At the lower end of a milling machine's quill, this ring holds the spindle bearings in and keeps iron dust out of them. With the quill's end face as datum and heights measured upward, the quill has an M76 x 1.5 internal thread over the first 10 mm, and the lower bearing's face lies at 13 mm; only its outer ring, 72 mm across, may be touched, and everything within 62 mm must stay free. An M4 set screw in the quill's side, 5 mm up and reached with the quill lowered, can press on whatever fills the thread. The spindle's 48 mm collar turns in the middle at up to 4,050 rpm, a downward pull of up to 0.9 kN comes through the bearing, the ring can be reached only from below, where the spindle's nose face is 27 mm away, and 2,500 a year are wanted.

One threaded ring can both clamp the bearing and seal the spindle. I turn it from C45 tube, since every face but the spanner holes is round.

The M76 thread stops at 9 mm, and a 71 mm nose carries on to the bearing at 13. So the ring seats on the bearing and not on the end of the quill's thread. A recess 62 mm wide and 4 mm deep leaves a rim that presses only on the outer ring: 900 N / 830 mm² is about 1 MPa.

At 4,050 rpm a rubbing lip would heat and wear. The hole is 48.4 mm instead, a gap of 0.2 mm all round the collar and 11 mm long, which dust has trouble passing and which never touches.

The ring stands 2 mm out of the quill. Two 5 mm holes in that face, 62 mm apart, take a pin spanner from below, the only side that can be reached. Once the ring is tight, the quill's M4 set screw is tightened on its thread, so that milling can't shake it loose; it must be slackened before the ring is unscrewed.

The model, in build123d:

```python
"""Nosepiece."""

from math import acos, cos, radians, sin, tan
from build123d import *

X, Y, Z, ORIGIN = Vector(1, 0, 0), Vector(0, 1, 0), Vector(0, 0, 1), (0, 0, 0)
ADD = Mode.ADD
CUT = Mode.SUBTRACT


def polar(r, angle):
    return r * cos(radians(angle)), r * sin(radians(angle))


def circle_of(d, count, start=0):
    return [polar(d / 2, start + 360 * k / count) for k in range(count)]


HEAD_BOTTOM = -141
NOSE_BEARINGS = (-128, -71)


def plane(origin=ORIGIN, way=Z, across=None):
    """A plane that looks along way; its x lies along across, or else along x (along y if way is x)."""
    if across is None:
        across = Y if abs(way.X) > 0.99 else X - way * way.X
    return Plane(origin, across, way)


def at(origin=ORIGIN, way=Z, across=None):
    return plane(origin, way, across).location


def outline(points):
    """A sketch through corners (u, v) or (u, v, radius)."""
    spots, turns = [Vector(p[0], p[1]) for p in points], []
    for k, p in enumerate(points):
        here = spots[k]
        if len(p) < 3 or not p[2]:
            turns.append([here])
            continue
        back, on = (spots[k - 1] - here).normalized(), (spots[(k + 1) % len(spots)] - here).normalized()
        half = acos(back.dot(on)) / 2
        turns.append([here + back * (p[2] / tan(half)), here + (back + on).normalized() * (p[2] / sin(half) - p[2]), here + on * (p[2] / tan(half))])
    edges = []
    for turn, following in zip(turns, turns[1:] + turns[:1]):
        if len(turn) == 3:
            edges.append(Edge.make_three_point_arc(*turn))
        if (turn[-1] - following[0]).length > 1e-6:
            edges.append(Edge.make_line(turn[-1], following[0]))
    return Face(Wire(edges))


def boss(places, way, d, length, mode=ADD):
    with Locations(*[at(p, way) for p in (places if isinstance(places, list) else [places])]):
        Cylinder(d / 2, length, align=(Align.CENTER, Align.CENTER, Align.MIN), mode=mode)


def bore(places, way, d, depth):
    boss(places, way, d, depth, CUT)


def on(axis, level, spots, about=(0, 0)):
    """A pattern of (u, v) as points on the plane across an axis."""
    flat = [(u + about[0], v + about[1]) for u, v in spots]
    return [(level, u, v) if axis == X else (u, level, v) if axis == Y else (u, v, level) for u, v in flat]


def turned(profile, origin=ORIGIN, way=Z, mode=ADD):
    """Revolves corners (r, z) or (r, z, radius)."""
    revolve(at(origin, way) * (Plane.XZ * outline(profile)), Axis(origin, way), mode=mode)


def stepped(start, *steps, hole=0, edge=0.5):
    """A shaft or sleeve along z from start, by (diameter, end) steps, with both ends chamfered."""
    profile, z = [], start
    for d, end in steps:
        profile += [(d / 2, z), (d / 2, end)]
        z = end
    (r0, _), (r1, _) = profile[0], profile[-1]
    if edge:
        profile = [(r0 - edge, start), (r0, start + edge), *profile[1:-1], (r1, z - edge), (r1 - edge, z)]
    turned([(hole / 2, start), *profile, (hole / 2, z)])


NOSE_THREAD = (76, 1.5, 10)

with BuildPart() as p:
    stepped(-2, (NOSE_THREAD[0], NOSE_THREAD[2] - 1), (71, NOSE_BEARINGS[0] - HEAD_BOTTOM), hole=48.4)
    bore((0, 0, 9), Z, 62, 6)
    bore(on(Z, -2, circle_of(62, 2)), Z, 5, 5)

result = p.part
```
